Side wall of a battery box slung under a cargo drone; one drawing serves left and right. Measure x rearward and z up from the middle of the box, in mm.
- The box is 190 high. The floor, 3 thick, and the lid, 1.5 thick, end flush with the wall's outside in 38 mm fingers at x ±45 and ±125.
- Front wall: 1.5 thick, inner face at x −163.5, with slots 38.2 high at z ±42 in its side edges.
- M3 screws into corner blocks at x ±153.5, z −85 and 86.5.
- The rear wall is removable and fits between the sides, ending at x 165.
- Wanted behind it: a point for a 4 mm lashing cord.
- Cable ties along the top edge. The lid has 3.4 mm holes for them at x ±76, 14 in from the wall's outside.
- Packs are strapped to the floor and need cooling air.
- Light; 200 a year.

The floor carries the packs, so this wall only closes the box and keeps it square. Sheet of 6061, 1.5 mm thick, laser-cut and anodised, does that at little mass.

Notches 38.2 mm wide take the fingers of floor and lid: 3 mm deep below, 1.5 mm above. Two fingers enter the front wall and stand 3 mm proud of it. These joints place the wall, and four M3 screws keep it there.

Slots at 45° let air through. They mirror about both centre lines, which leaves an upright bar 22 mm wide and a level one 18 mm high as bracing.

The rear edge grows a rounded lug with a 5 mm hole for the lashing cord. It lies in the same sheet, so it costs no extra piece, and 6.5 mm of metal remains behind the hole. Three 3.4 mm holes near the top take cable ties. The outer two pair with the lid's holes; the lid has none above the middle one, so a tie there returns through the nearest air slot.

The model, in build123d:

```python
"""Box side, drawn flat from the middle of the box: x runs to the rear, y up (the brief's z), and z through the sheet."""

from build123d import *

CLEAR = {3: 3.4, 4: 4.5, 5: 5.5}  # ISO 273, medium
FLOOR_T = 3
PANEL_T = 1.5
TAB_PLAY = 0.2
BOX_W = 334
BOX_L = 330
BOX_H = 190
FINGER = 38
FINGERS_LONG = (-125, -45, 45, 125)
FINGERS_HIGH = (-42, 42)
FINGER_PROUD = 3
TIE_Y = 76
SIDE_TIE_Z = 77
CUBE = 14
CUBE_M = 3
CUBE_FAR = 10
SIDE_FIELD, SIDE_BANDS = (11, 9, 149, 67), [(15, 31), (45, 65), (91, 111), (137, 157), (186, 220)]
VENT_R = 1.5
EYE_LUG = (9, 24, 5)


def vents(field, bands, rising):
    """Slots at 45 degrees in a field (x0, y0, x1, y1); a band is the span of y - x, or of y + x, that a slot takes."""
    x0, y0, x1, y1 = field
    with BuildSketch() as slots:
        for low, high in bands:
            Polygon((x0, low + rising * x0), (x1, low + rising * x1), (x1, high + rising * x1), (x0, high + rising * x0), align=None)
        with Locations((x0, y0)):
            Rectangle(x1 - x0, y1 - y0, align=(Align.MIN, Align.MIN), mode=Mode.INTERSECT)
    return slots.sketch


BOX_IN = (BOX_W / 2 - PANEL_T, BOX_L / 2 - PANEL_T)  # half the room inside
BOX_ROOM = (FLOOR_T - BOX_H / 2, BOX_H / 2 - PANEL_T)  # floor and lid, from the box's middle
CUBE_Z = (BOX_ROOM[0] + CUBE / 2, BOX_ROOM[1] - CUBE / 2)


def deck_notches(fingers):
    with BuildSketch() as notches:
        for z, depth in ((-BOX_H / 2, FLOOR_T), (BOX_H / 2, PANEL_T)):
            with Locations([(x, z) for x in fingers]):
                Rectangle(FINGER + TAB_PLAY, 2 * depth)
    return notches.sketch


def side_vents():
    quarter = vents(SIDE_FIELD, SIDE_BANDS, -1)
    with BuildSketch() as slots:
        add(quarter)
        fillet(slots.vertices(), VENT_R)
        mirror(about=Plane.YZ)
        mirror(about=Plane.XZ)
    return slots.sketch


notches, slots, (reach, foot, eye) = deck_notches(FINGERS_LONG), side_vents(), EYE_LUG
with BuildPart() as side:
    with BuildSketch() as outline:
        with Locations((PANEL_T / 2, 0)):
            Rectangle(BOX_L - PANEL_T, BOX_H)
        with Locations([(-BOX_IN[1], z) for z in FINGERS_HIGH]):
            Rectangle(2 * (PANEL_T + FINGER_PROUD), FINGER)
        Polygon((BOX_L / 2, -foot), (BOX_L / 2 + 2 * reach, 0), (BOX_L / 2, foot), align=None)  # lashing eye
        fillet(outline.vertices().sort_by(Axis.X)[-1], 2 * eye)
        with Locations((BOX_L / 2 + reach - eye / 2, 0)):
            Circle(eye / 2, mode=Mode.SUBTRACT)
        add([notches, slots], mode=Mode.SUBTRACT)
        with Locations([(s * (BOX_IN[1] - CUBE_FAR), z) for z in CUBE_Z for s in (1, -1)] + [(k * TIE_Y, SIDE_TIE_Z) for k in (-1, 0, 1)]):
            Circle(CLEAR[CUBE_M] / 2, mode=Mode.SUBTRACT)
    extrude(amount=PANEL_T)

result = side.part
```
